Two parallel cranks, one on a servo and one on a tilting camera, must turn together through 90°. Your part connects their pins.

The pins are 17.12 mm apart. Each is a steel shoulder 2.6 mm in diameter and 2.1 mm long, between a flat boss and a screw head of 4.2 mm. Each pin runs 6.5 mm from its crank's axis. Round the camera's axis lies a spring coil 5.3 mm across, and round the servo's a 4.4 mm hub. At the ends of travel the line between the pins passes only 4.6 mm from both axes.

The servo can put 2.8 N into the part, push or pull. A spring elsewhere keeps the pins loaded to one side, so a little play does no harm. It runs dry, for the life of a toy drone. 200,000 a year.

Dry running on steel pins points to nylon, and the flat shape suits a simple two-plate mould, so the link is PA6.

It is a straight bar with an eye at each end, 1.9 mm thick throughout. On a 2.1 mm shoulder that leaves 0.2 mm, so the screws can be driven home without pinching it. The bores are 2.75 mm, 0.15 mm over the pins, and the wall round them is 1 mm.

The bar is 1.8 mm wide. At the ends of travel its edge is then 4.6 - 0.9 = 3.7 mm from the camera's axis, 1 mm clear of the coil. Strength isn't the limit: 2.8 N on 1.8 x 1.9 mm is 0.8 MPa, and a bar this short is far from buckling.

CAD program (CadQuery, mm):

```python
"""Link."""

import math
import cadquery as cq

PLAY = 0.1
TILT_Y = -52
TILT_Z = 26
SHOULDER_L = 2.1
EYE_BORE = 2.75
EYE_T = SHOULDER_L - 2 * PLAY
COVER_X = 7.4
SERVO_Y = -35
SERVO_Z = 24
LINK_L = math.hypot(SERVO_Y - TILT_Y, SERVO_Z - TILT_Z)


def make_link():
    """Joins the pin of the servo's crank to that of the camera's."""
    eyes = [(0, 0), (LINK_L, 0)]
    return (
        cq.Workplane("YZ", origin=(COVER_X + PLAY, 0, 0))
        .moveTo(LINK_L / 2, 0)
        .rect(LINK_L, 1.8)
        .extrude(EYE_T)
        .pushPoints(eyes)
        .circle(EYE_BORE / 2 + 1)
        .extrude(EYE_T)
        .pushPoints(eyes)
        .circle(EYE_BORE / 2)
        .cutBlind(EYE_T)
    )


result = make_link()
```
